We need the cover for the service opening in the back of a reception robot's torso. Measure z up from the counter, x from the middle and y backwards. The opening is 151 wide and 291 high, centred at z 240, with 18 mm corners. Behind it are six M3 threaded seats in the plane y 82, at x ±65 and z 114, 215 and 320.

The cover has to carry on the torso's painted skin, which we'll give you as a surface. On the centre line it lies at y 98 at z 100, 106 at z 236, 109 at z 304 and 101 at z 380, and it falls forward by 1 to 9 mm toward the long edges. The computer inside gives off 7 W with no fan, so let air in low and out high, but keep fingers out. Indoor use, removed often, 5 a year.

The outside is a doubly curved piece of the torso, and five a year don't pay for a mould, so I sinter it in PA12, then sand and paint it like its surroundings. It is a 3 mm shell cut to 149 x 289, which leaves a 1 mm seam all round.

The skin stands well behind the seats, so six 11 mm bosses reach forward to y 82 and carry the cover. Each has a 4 mm hole, and a 7 mm counterbore that leaves 3 mm under the screw's head and hides it below the skin.

Twenty slots, 44 x 4 mm, lie in two groups, at z 125 to 165 and z 270 to 310. Four millimetres keeps fingers out. Each group opens about 17 cm². With the groups 145 mm apart and the inside 20 K warmer, the draught carries off roughly 7 W, to be confirmed by measurement.

CAD program (CadQuery, mm):

```python
"""Rear hatch."""

import math
import cadquery as cq

TORSO_WALL = 3
SEAM = 1
TORSO_ROWS = [
    (-8, 137, -132, 4, 100, 1.5, 2.5), (25, 140, -129, -1, 101, 1.65, 2.5), (60, 139, -124, -3, 100, 1.85, 2.5),
    (100, 137, -116, -3, 98, 2.15, 2.6), (135, 139, -112, -3, 98, 2.4, 2.6), (168, 145, -113, -3, 100, 2.55, 2.7),
    (202, 154, -117, -5, 103, 2.65, 2.8), (236, 164, -121, -8, 106, 2.8, 3.0), (268, 169, -123, -9, 108, 3.1, 3.3),
    (304, 165, -121, -6, 109, 3.6, 3.9), (345, 158, -110, -2, 107, 4.0, 4.4), (380, 160, -93, 3, 101, 4.2, 4.5),
    (404, 165, -73, 7, 93, 4.0, 4.2), (419, 167, -57, 10, 86, 3.4, 3.5), (427, 163, -47, 12, 81, 2.8, 2.9),
    (433, 147, -39, 14, 76, 2.3, 2.4), (440, 118, -28, 16, 70, 2.05, 2.05), (448, 82, -14, 18, 60, 2, 2), (453, 40, 2, 19, 42, 2, 2)]
CHEST_RECESS, CHEST_DEPTH = [(41, 217), (74, 262), (43, 305)], 6
BELLY_RECESS, BELLY_DEPTH = [(45, 92), (63, 120), (42, 155)], 5
RECESS_RIM = 13
CHEST_CREASE, CHEST_FALL = ((70, 264), (153, 316)), 0.55  # the chest plate's lower edge, and the slope below it
RIB_EDGE, RIB_FALL = ((46, 150), (52, 262)), 0.12  # where the flat belly turns into the flanks
HIP_CREASE, HIP_RISE = ((60, 119), (104, 140)), 0.25
HIP_FLAT = ((0, -112), (110, -107))  # z and y of the flat on the hips
FLANK_SCOOP, FLANK_DEPTH = [(-40, 52), (-68, 102), (-73, 160), (-52, 196), (-14, 190), (0, 125), (-14, 56)], 7  # y and z
HATCH_SIZE, HATCH_Z, HATCH_SEAT_Y = (150, 290), 240, 82
HATCH_SCREWS = [(side * 65, z) for z in (114, 215, 320) for side in (-1, 1)]
VENT_SIZE, VENT_LEVELS = (44, 4), [*range(125, 170, 10), *range(270, 315, 10)]


def front_plane(y, z=0):
    """Sketches on it are drawn in x and z, and rise toward -y."""
    return cq.Workplane("XZ", origin=(0, y, z))


def boss(y, d, length):
    """Round posts at the hatch screws, from y toward the back."""
    return front_plane(y).pushPoints(HATCH_SCREWS).circle(d / 2).extrude(-length)


def running_total(steps):
    run = [0]
    for step in steps:
        run.append(run[-1] + step)
    return run


def step_at(run, value):
    """The number of the step of a running total in which a value lies."""
    return min(max(sum(r <= value for r in run) - 1, 0), len(run) - 2)


def fair(rows):
    """A smooth curve through the rows of a table: gives the row at any place from 0 (first) to 1 (last)."""
    steps = [math.dist(a, b) for a, b in zip(rows, rows[1:])]
    run, columns = running_total(steps), []
    for values in zip(*rows):
        lean, push = [0], [0]
        for k in range(1, len(steps)):
            pivot = 2 * (steps[k - 1] + steps[k]) - steps[k - 1] * lean[-1]
            kink = 6 * ((values[k + 1] - values[k]) / steps[k] - (values[k] - values[k - 1]) / steps[k - 1])
            lean, push = [*lean, steps[k] / pivot], [*push, (kink - steps[k - 1] * push[-1]) / pivot]
        bends = [0]
        for a, b in zip(lean[::-1], push[::-1]):
            bends = [b - a * bends[0], *bends]
        columns.append((values, bends))

    def row(place):
        k = step_at(run, place * run[-1])
        t, h = (place * run[-1] - run[k]) / steps[k], steps[k]
        return [(1 - t) * v[k] + t * v[k + 1] + h * h / 6 * (((1 - t) ** 3 - (1 - t)) * m[k] + (t ** 3 - t) * m[k + 1]) for v, m in columns]
    return row


def spread(fine, weights, count):
    """So many points along a finely divided line, closer together where the weights are high."""
    run, out = running_total(math.dist(a, b) * w for a, b, w in zip(fine, fine[1:], weights)), []
    for k in range(count):
        s = run[-1] * k / (count - 1)
        i = step_at(run, s)
        out.append([a + (b - a) * (s - run[i]) / (run[i + 1] - run[i]) for a, b in zip(fine[i], fine[i + 1])])
    return out


def ease(value, start, end):
    """From 0 at start to 1 at end, with no kink."""
    t = min(max((value - start) / (end - start), 0), 1)
    return t * t * (3 - 2 * t)


def blend(value, radius):
    """The value where it is positive, else 0, with the corner rounded."""
    return radius * math.log1p(math.exp(value / radius)) if value < 30 * radius else value


def left_of(line, u, v):
    (u0, v0), (u1, v1) = line
    return ((u1 - u0) * (v - v0) - (v1 - v0) * (u - u0)) / math.hypot(u1 - u0, v1 - v0)


def within(corners, u, v, radius=2.5):
    """How far a point lies inside an outline with rounded corners."""
    return -radius * math.log(sum(math.exp(-left_of(side, u, v) / radius) for side in zip(corners, corners[1:] + corners[:1])))


def both_halves(half):
    return half + [(-x, z) for x, z in half[::-1]]


def skin(rows, relief, levels, stations, detail):
    """Closed sections through the rows, from the middle of the back round the front, each point moved by the relief."""
    row, sections = fair(rows), []
    fine = [row(k / 600) for k in range(601)]
    for z, half, front, widest, back, n_front, n_back in spread(fine, [detail(r[0]) for r in fine], levels):
        line, weights = [], []
        for k in range(161):
            s, c = math.sin(k * math.pi / 160), math.cos(k * math.pi / 160)
            n, deep = (n_front, widest - front) if c > 0 else (n_back, back - widest)
            r = (abs(s) ** n + abs(c) ** n) ** (-1 / n)
            line.append((half * r * s, widest - deep * r * c, r * c))
            weights.append(1 + 2.2 * ease(k, 85, 25))
        side = [relief(x, y, z, max(ahead, 0)) for x, y, ahead in spread(line, weights, stations)]
        sections.append([(-x, y, z) for x, y, z in side[:0:-1]] + side[:-1])
    return sections


def torso_relief(x, y, z, ahead):
    """Facets, creases, recesses and flank scoops on the torso's plain form."""
    front = ease(ahead, 0, 0.6)
    under_chest = blend(-left_of(CHEST_CREASE, x, z), 2.2)
    y += front * CHEST_FALL * 45 * (1 - math.exp(-under_chest / 45)) * ease(-left_of(RIB_EDGE, x, z), -25, 55) * ease(z, 100, 220)
    y += front * RIB_FALL * blend(-left_of(RIB_EDGE, x, z), 4) * ease(z, 270, 190) * ease(z, 50, 140)
    y -= front * HIP_RISE * blend(-left_of(HIP_CREASE, x, z), 3) * ease(x, 35, 75) * ease(z, 0, 120)
    (z0, y0), (z1, y1) = HIP_FLAT
    y += blend(y0 + (y1 - y0) * (z - z0) / (z1 - z0) - y, 2) * ease(z, 215, 130)
    for outline, depth in ((CHEST_RECESS, CHEST_DEPTH), (BELLY_RECESS, BELLY_DEPTH)):
        y += front * depth * ease(within(both_halves(outline), x, z), -1, RECESS_RIM)
    scoop = FLANK_DEPTH * ease(within(FLANK_SCOOP[::-1], y, z, 4), -2, 2 * RECESS_RIM)
    return x - scoop * ease(x, 40, 90), y, z


def inward(sections, wall, every=1):
    """The sections of a shell's room: each point moved in by the wall, square to the skin."""
    out, last = [], len(sections) - 1
    for i in [*range(0, last - every // 2, every), last]:
        below, here, above = sections[max(i - every, 0)], sections[i], sections[min(i + every, last)]
        ring = []
        for j in range(0, len(here), every):
            along = cq.Vector(*here[(j + every) % len(here)]) - cq.Vector(*here[j - every])
            up = cq.Vector(*above[j]) - cq.Vector(*below[j])
            ring.append(cq.Vector(*here[j]) - along.cross(up).normalized() * wall)
        level = sum(p.z for p in ring) / len(ring)
        out.append([(p.x, p.y, level if i in (0, last) else p.z) for p in ring])
    return out


def lofted(sections):
    wires = []
    for points in sections:
        edge = cq.Edge.makeSpline([cq.Vector(*p) for p in points], periodic=True, parameters=list(range(len(points) + 1)))
        wires.append(cq.Wire.assembleEdges([edge]))
    return cq.Workplane(obj=cq.Solid.makeLoft(wires))


torso_sections = skin(TORSO_ROWS, torso_relief, 130, 72, lambda z: 1 - 0.6 * ease(z, 425, 440))
form, hollow = lofted(torso_sections), lofted(inward(torso_sections, TORSO_WALL, 2))

room = hollow.cut(boss(HATCH_SEAT_Y, 11, 40))
vents = (
    front_plane(HATCH_SEAT_Y)
    .pushPoints([(side * 27, z) for z in VENT_LEVELS for side in (-1, 1)])
    .slot2D(*VENT_SIZE)
    .extrude(-40)
)
hatch = (
    front_plane(HATCH_SEAT_Y - 5, HATCH_Z)
    .rect(*[s - SEAM for s in HATCH_SIZE])
    .extrude(-45)
    .edges("|Y")
    .fillet(17.2)
    .intersect(form)
    .cut(room)
    .cut(boss(HATCH_SEAT_Y, 4, 10))
    .cut(boss(HATCH_SEAT_Y + 3, 7, 40))
    .cut(vents)
)

result = hatch
```
